The base is the floor and rear wall of a 31 kg benchtop vacuum centrifuge; 800 a year. Datum, mm: chamber axis at bench level; x right, y back, z up.

- Underside z 12; rear face y 416.5, below the hood at z 224.5.
- Cover and hood, 346 inside: M4 at z 26, y −110/80/250/300/390.
- Front panel: inside R898.5 about y 655.
- Floor (x, y): feet M5 (±145, −150/380); pump M6 (±110, 210/320); chamber bridges M4 (±150, ±44/±108.5); frame M4 (−130/50/130, −202); latch M4 (−135/−90, −169), nut access (−146/−126, −130); drip cover M4 (−79.5/106.5, −100); circuit board M3 (−60/27/90, −177/−87), its underside z 22.
- Rear (x, z): 80 fan (−58, 160), pitch 71.5; inlet 27.1 × 47.1 (−135, 70); hose grommets 16 (47/108/132, 196); hood M4 (−100/75, 215); trap shelf M4 (0/77.5/155, 170).
- Earth points and wire ties; spills drain; no finger reaches the fan.

Pump, chamber, board, fan and inlet all locate on this piece, so I cut every hole pattern in one blank. It is 1.5 mm steel DC01, laser-cut, folded and powder-coated, with the earth points masked.

The floor turns up 24 mm along each side. These flanges stiffen it between feet 530 mm apart and hold the clinch nuts for cover and hood. Across them it measures 345.6 mm, which leaves 0.2 mm a side for the coats inside the 346 mm cover. 

The rear wall stands 210 mm high. The side flanges stop 4.5 mm short of it, so the folds do not collide in the corners. The front edge follows the panel's bow at R897.5, 1 mm behind it.

The fan blows through slots 5 mm wide with 3 mm webs, too narrow for a finger. Two 6.6 mm holes drain the floor, and pairs of slots take the cable ties.

The part in build123d (millimetres):

```python
"""Base."""

import math
from build123d import *

UP, DOWN, LEFT, RIGHT, FORE, AFT = (0, 0, 1), (0, 0, -1), (-1, 0, 0), (1, 0, 0), (0, -1, 0), (0, 1, 0)
ON = (Align.CENTER, Align.CENTER, Align.MIN)
CUT, KEEP = Mode.SUBTRACT, Mode.INTERSECT
CLEAR = {3: 3.4, 4: 4.5, 5: 5.5, 6: 6.6}  # clearance holes
CLINCH = {3: 4.2, 4: 5.4, 5: 6.4}  # holes for clinch nuts and standoffs
HALF = 174.5
FRONT = -245
FLOOR = 12
DECK = 250
BOW = 900
HOOD_Z = 226
REAR = 416.5
SHEET = 1.5
PANEL_T = 1
STRONG_T = 2
BED, INSIDE, PAINT = FLOOR + SHEET, HALF - SHEET, 0.2  # nested sheets leave room for their coats
FRAME_Y, FLANGE_Y = -215, -188
LEG_X = 163
LEG_Y = 121.5
LEG_END = 35
ROOF_X = (-70.5, 97.5)
DRAINS = [(-95, -135), (125, -95)]
SLOPE = 42
CROWN = 1700
CREASE_Y = -188.5
PANEL = Plane((0, CREASE_Y, DECK), RIGHT, (0, -math.sin(math.radians(SLOPE)), math.cos(math.radians(SLOPE))))
KEYS_X, KEY_COLUMN, KEY_ROW, KEY_MID = 104, 32, 12.8, -38.5
KEY_SEAT = -3.5
KEY_FLANGE = 1
SWITCH_H = 5
KEY_SPOTS = [((c - 1.5) * KEY_COLUMN, r * KEY_ROW) for c, r in [(0, 1), (0, 0), (0, -1), (1, 1), (1, 0), (1, -1), (2, -1), (3, 1)]]
VIEW_AT = (-114, -42)
PCB = 1.6
STANDOFF = 10
KEY_GAP = 0.7
LCD_Z, TAB_Z = -10.6, -30
KEY_Z = KEY_SEAT - KEY_GAP - KEY_FLANGE
KEY_BOARD_Z = KEY_Z - SWITCH_H
KEY_BOARD_HOLES = [(x * KEY_COLUMN, y * 19) for x in (-1, 1) for y in (-1, 1)]
MAIN_BOARD_HOLES = [(x, y) for x in (-75, 12, 75) for y in (-45, 45)]
LCD_HOLES = [(x, y) for x in (-40, 40) for y in (-14, 14)]
TAB_HOLES = [(x, y) for x in (-163, 163) for y in (-46, -6)]
LID_TOP = 284
TAIL_HALF = 101
PIVOT_Y = 187
PIVOT_Z = 276
BEVEL = 4.5
HINGE_T = 3
HINGE_X = TAIL_HALF + 2
HINGE_Y = (167, 268)
STOP = 8
STOP_Y = 181
WINDOW_T = 20
WINDOW_SEAT = 17
APRON = (90, 179)
WINDOW_Z = LID_TOP - BEVEL - WINDOW_T
SEAT_Z = WINDOW_Z + WINDOW_SEAT
WINDOW_HOLES = [(s * x, y) for s in (-1, 1) for x, y in ((120, -148), (50, 168))]
LATCH_X, LATCH_Y = -83, -168
BOLT_Z = 231
POST_X, POST_Y, STAY_Y, STAY_L = -155, -156, -130, 4.7
SHELL_R = 163
DRAFT = 2
PAN_Z = 135
PAN_T = 12
WELL_Z = 112
RING_R = 66
BOSS_XY = 92
PLATE_R = 62
PLATE_T = 5
DISC_T = 6
DISC_HUB = (22, 18.5)
SET_Z = 14
MAGNET, MAGNET_R, AIR_GAP = (15, 5), 26, 1.5
MOTOR_SHAFT = 25
HAT_X = 42
PAN_UNDER, CLOSURE_Z, DISC_Z = PAN_Z - PAN_T, WELL_Z - STRONG_T, WELL_Z + AIR_GAP
MOTOR_Z = CLOSURE_Z - AIR_GAP - MOTOR_SHAFT  # the motor's disc is set flush with the shaft's tip
ROTOR_Z = 200
ROTOR_TURN = 22
HUB_SCREW_R = 22
TRAP_X, TRAP_Y, SHELF_Z, PORT_X = (120, 35), 450, 182, 12
HOSE_Z = SHELF_Z + 14
BARB = 26
PUMP_Y, MOUNT_H, PUMP_FOOT, PUMP_PORTS, PORT_TURN = 265, 20, 8, (105, 35), 45  # the ports are turned aside, so that their hoses bow
FAN_X, FAN_Z, FAN_PITCH, INLET_X, INLET_Z = -58, 160, 71.5, -135, 70
TRUNK_X = 70
TIES_Y = (-15, 80, 170, 350)
RING_T = 0.8  # a ring terminal


def spot(x, y, z, way=UP):
    """A place whose z axis points that way."""
    return Plane((x, y, z), z_dir=way).location


def ring(r, count, start, z, way=UP):
    return [spot(r * math.cos(a), r * math.sin(a), z, way) for a in (math.radians(start + k * 360 / count) for k in range(count))]


def on_crown(x, y):
    """The plane that touches the bezel's face there."""
    return PANEL.location * Pos(0, y, -CROWN) * Rot(0, math.degrees(math.asin(x / CROWN)), 0) * Pos(0, 0, CROWN)


def on_shell(angle, z):
    """A place on the chamber's outside, facing out."""
    return Rot(0, 0, angle) * Plane((SHELL_R - (DECK - z) * math.tan(math.radians(DRAFT)), 0, z), AFT, RIGHT).location


def behind(screws, grip):
    """The places of the nuts for these screws."""
    return [p * Pos(0, 0, -grip) * Rot(180, 0, 0) for p in screws]


KEYS, DISPLAY, OVER = on_crown(KEYS_X, KEY_MID), on_crown(*VIEW_AT), Rot(180, 0, 0)
BOARD = Pos(15, -132, FLOOR + STANDOFF)
ROTOR, PUMP = Rot(0, 0, ROTOR_TURN), Pos(0, PUMP_Y, BED + MOUNT_H)
UPPER_DISC, LOWER_DISC = ROTOR * Pos(0, 0, DISC_Z), ROTOR * Pos(0, 0, CLOSURE_Z - AIR_GAP) * OVER
SUCTION, VENT, FILTER, GAUGE = on_shell(45, 230), on_shell(90, 208), spot(-137, 240, DECK), spot(-HALF, 195, 222, LEFT)
FAN, INLET = (Plane((x, y, z), side, way).location for x, y, z, side, way in
              ((FAN_X, REAR - SHEET, FAN_Z, RIGHT, FORE), (INLET_X, REAR, INLET_Z, LEFT, AFT)))
HALL = spot(HAT_X, 0, 97, RIGHT)
PUMP_BARBS = [Pos(x, 0, HOSE_Z - BED - MOUNT_H) * Rot(0, 0, PORT_TURN) * spot(0, 7, 0, AFT) for x in PUMP_PORTS]
AT = {
    "Foot": [spot(x, y, FLOOR) for x in (-145, 145) for y in (-150, 380)],
    "Leg screw": [spot(x, s * y, FLOOR, DOWN) for s in (1, -1) for x in (LEG_X - 13, 13 - LEG_X) for y in (LEG_END + 9, LEG_Y - 13)],
    "Frame screw": [spot(x, FRAME_Y + 13, FLOOR, DOWN) for x in (-130, 50, 130)],
    "Post screw": [spot(x, POST_Y - 13, FLOOR, DOWN) for x in (-135, -90)],
    "Stay stud": [spot(POST_X + x, STAY_Y, DECK, DOWN) for x in (9, 29)],
    "Side screw": [spot(s * HALF, y, FLOOR + 14, (s, 0, 0)) for s in (1, -1) for y in (-110, 80, 250, 300, 390)],
    "Front screw": [spot(s * HALF, FLANGE_Y - 12, z, (s, 0, 0)) for s in (1, -1) for z in (40, 135)],
    "Lip screw": [spot(x, REAR + SHEET, HOOD_Z - 11, AFT) for x in (-100, 75)],
    "Shelf screw": [spot(x, REAR + SHEET, SHELF_Z - 12, AFT) for x in (0, 77.5, 155)],
    "Hinge screw": [spot(s * (HINGE_X - 12.5), y, DECK + HINGE_T) for s in (1, -1) for y in (HINGE_Y[0] + 7, HINGE_Y[1] - 8)],
    "Stop screw": [spot(x, STOP_Y + STOP / 2, DECK - SHEET, DOWN) for x in (-70, 70)],
    "Leaf screw": [spot(s * (APRON[0] + HINGE_T), y, SEAT_Z - WINDOW_SEAT / 2, (s, 0, 0)) for s in (1, -1) for y in (151, APRON[1] - 7)],
    "Roof screw": [spot(x, -100, FLOOR, DOWN) for x in (ROOF_X[0] - 9, ROOF_X[1] + 9)],
    "Pump mount": [spot(x, PUMP_Y + y, BED) for x in (-110, 110) for y in (-55, 55)],
    "Chamber screw": [spot(x, y, WELL_Z - SHEET, DOWN) for x in (BOSS_XY, -BOSS_XY) for y in (-BOSS_XY, BOSS_XY)],
    "Plate screw": ring(PLATE_R - 7, 4, 45, PAN_Z + PLATE_T),
    "Closure screw": [p for p in ring(RING_R - 7, 8, 22.5, CLOSURE_Z, DOWN) if abs(p.position.X) < HAT_X],
    "Hat screw": [p for p in ring(RING_R - 7, 8, 22.5, CLOSURE_Z - SHEET, DOWN) if abs(p.position.X) > HAT_X],
    "Motor screw": ring(32, 4, 45, MOTOR_Z + SHEET),
    "Hub screw": [ROTOR * p for p in ring(HUB_SCREW_R, 4, 15, ROTOR_Z)],
    "Window screw": [spot(x, y, WINDOW_Z, DOWN) for x, y in WINDOW_HOLES],
    "Tongue screw": [spot(LATCH_X - x, LATCH_Y, WINDOW_Z - STRONG_T, DOWN) for x in (13, 24)],
    "Pivot": [spot(s * TAIL_HALF, PIVOT_Y, PIVOT_Z, (s, 0, 0)) for s in (1, -1)],
    "Bezel screw": [PANEL.location * Pos(x, y, TAB_Z - SHEET) * OVER for x, y in TAB_HOLES],
    "Key board screw": [KEYS * Pos(x, y, KEY_BOARD_Z - PCB) * OVER for x, y in KEY_BOARD_HOLES],
    "Display screw": [DISPLAY * Pos(x, y, LCD_Z - PCB) * OVER for x, y in LCD_HOLES],
    "Main board screw": [BOARD * Pos(x, y, PCB) for x, y in MAIN_BOARD_HOLES],
    "Standoff": [BOARD * Pos(x, y, -STANDOFF) for x, y in MAIN_BOARD_HOLES],
    "Latch screw": [spot(LATCH_X - x, POST_Y + SHEET, z, AFT) for x, z in ((13, BOLT_Z), (29, BOLT_Z), (7, 205), (19, 205))],
    "Head screw": [spot(x, TRAP_Y + y, SHELF_Z + SHEET) for x in TRAP_X for y in (-17, 17)],
    "Fan screw": [FAN * Pos(x * FAN_PITCH / 2, y * FAN_PITCH / 2, -SHEET) * OVER for x in (-1, 1) for y in (-1, 1)],
    "Elbow": [Pos(x + s * PORT_X, TRAP_Y, SHELF_Z) * Rot(0, 0, 180 * (x + s == min(TRAP_X) - 1)) for x in TRAP_X for s in (1, -1)],
    "Earth stud": [spot(-100, 385, FLOOR), spot(-140, REAR, 170, FORE), spot(120, -145, FLOOR), spot(-140, 295, HOOD_Z, DOWN), spot(HALF, -145, 80, LEFT)],
    "Earth screw": [spot(0, -78, PAN_UNDER - RING_T, DOWN)],
    "Key switch": [KEYS * Pos(x, y, KEY_BOARD_Z) * Rot(0, 0, 90 * (y > 0 < x)) for x, y in KEY_SPOTS],
    "Magnet": [disc * p for disc in (UPPER_DISC, LOWER_DISC) for p in ring(MAGNET_R, 4, 45, DISC_T - MAGNET[1])],
    "Set screw": [disc * spot(DISC_HUB[0] / 2 + 0.2, 0, SET_Z, RIGHT) for disc in (UPPER_DISC, LOWER_DISC)],
}
AT["Foot screw"] = [p * Pos(0, 0, -3.4) * OVER for p in AT["Foot"]]
AT["Foot nut"] = [p * Pos(0, 0, SHEET) for p in AT["Foot"]]
AT["Grommet"] = [spot(p.position.X, REAR, HOSE_Z, AFT) for p in AT["Elbow"][:3]]
AT["Mount washer"] = behind(AT["Pump mount"], SHEET)
AT["Earth nut"] = [p * Pos(0, 0, SHEET) for p in AT["Earth stud"]]
AT["Earth lock nut"] = [p * Pos(0, 0, 3.2 + RING_T * (1 if k else 3)) for k, p in enumerate(AT["Earth nut"])]  # the ring terminals lie between the nuts
for _name, _seat, _rise in (("Mount screw", "Mount washer", 1), ("Mount nut", "Pump mount", MOUNT_H + PUMP_FOOT),
                            ("Stay nut", "Stay stud", SHEET), ("Stay lock nut", "Stay stud", STAY_L + SHEET)):
    AT[_name] = [p * Pos(0, 0, _rise) for p in AT[_seat]]
AT["Sensor nut"], AT["Pivot washer"] = [HALL], AT["Pivot"]
AT["Hose clamp"] = [SUCTION * Pos(0, 0, 32), SUCTION * spot(22, 0, 11, RIGHT), VENT * spot(27, 0, 18, RIGHT), *behind([FILTER, GAUGE], 23),  # at the barbs' tips
                    *[PUMP * p * Pos(0, 0, BARB - 7) for p in PUMP_BARBS], *[p * spot(0, -BARB, HOSE_Z - SHELF_Z, FORE) for p in AT["Elbow"][:3]]]
for _name in ("Leg", "Frame", "Post", "Roof", "Side", "Front", "Lip", "Shelf", "Hinge", "Fan"):
    _under = {"Side": PAINT + SHEET, "Front": PAINT + SHEET + PANEL_T, "Hinge": HINGE_T, "Fan": 25}.get(_name, SHEET)
    AT[f"{_name} nut"] = behind(AT[f"{_name} screw"], SHEET + _under)


def fold(plane, line, start, end, t=SHEET, inside=1):
    """A strip of sheet about a middle line in the plane, bent at so many thicknesses inside, from start to end along the plane's normal."""
    with BuildPart() as strip:
        with BuildSketch(plane.offset(start)):
            with BuildLine():
                FilletPolyline(*line, radius=(inside + 0.5) * t)
            trace(line_width=t)
        extrude(amount=end - start, dir=plane.z_dir)
    return strip.part


def pierce(places, d, reach=5):
    """Holes through the sheet at these places."""
    with Locations(*places):
        Cylinder(d / 2, 2 * reach, mode=CUT)


def bridges(plane, spots):
    """Pairs of slots for cable ties."""
    with BuildPart() as slots:
        with BuildSketch(plane):
            with Locations(*spots), GridLocations(9, 0, 2, 1):
                SlotOverall(7, 3, rotation=90)
        extrude(amount=2 * SHEET, both=True)
    return slots.part


XZ = Plane((0, 0, 0), RIGHT, FORE)  # its offsets run to the front

x, z, end = INSIDE - PAINT - SHEET / 2, FLOOR + SHEET / 2, REAR - 2 * SHEET
flat = x - 1.5 * SHEET
with BuildPart() as base:
    with BuildSketch(Plane.XY.offset(FLOOR)):
        with Locations((0, FRONT + BOW)):
            Circle(BOW - 2.5)
        Rectangle(2 * flat, -2 * FRONT, mode=KEEP)
    extrude(amount=SHEET)
    add(fold(XZ, [(-x, FLOOR + 24), (-x, z), (x, z), (x, FLOOR + 24)], 3 - end, -FLANGE_Y - 2))
    add(fold(Plane.YZ, [(0, z), (REAR - SHEET / 2, z), (REAR - SHEET / 2, HOOD_Z - 4)], -flat, flat))
    with Locations((0, REAR - SHEET / 2, FLOOR + 6)):
        Box(2 * x + SHEET, SHEET, HOOD_Z - FLOOR - 10, align=ON)
    pierce(AT["Leg screw"] + AT["Frame screw"] + AT["Post screw"] + AT["Roof screw"] + AT["Fan screw"], CLEAR[4])
    pierce(AT["Side nut"] + AT["Lip nut"] + AT["Shelf nut"], CLINCH[4])
    pierce(AT["Foot nut"], CLINCH[5])
    pierce(AT["Standoff"], CLINCH[3])
    pierce(AT["Mount screw"] + [Pos(*p, FLOOR) for p in DRAINS], CLEAR[6])
    pierce(AT["Earth stud"][:3], 4)
    pierce(AT["Grommet"], 16.1)
    pierce([(p.position.X, p.position.Y, FLOOR) for p in AT["Stay stud"]], 12)  # for the stay's lock nuts and their driver
    add(bridges(Plane.XY.offset(FLOOR), [(s * TRUNK_X, y) for s in (-1, 1) for y in TIES_Y]), mode=CUT)
    with BuildSketch(Plane(FAN * Pos(0, 0, -SHEET))):  # finger guard
        for y in range(-32, 33, 8):
            with Locations((0, y)):
                SlotOverall(2 * round(math.sqrt(38 ** 2 - y ** 2)), 5)
    with BuildSketch(Plane(INLET * Pos(0, 0, -SHEET))):
        RectangleRounded(27.5, 47.5, 1)
    extrude(amount=SHEET, mode=CUT)

result = base.part
```
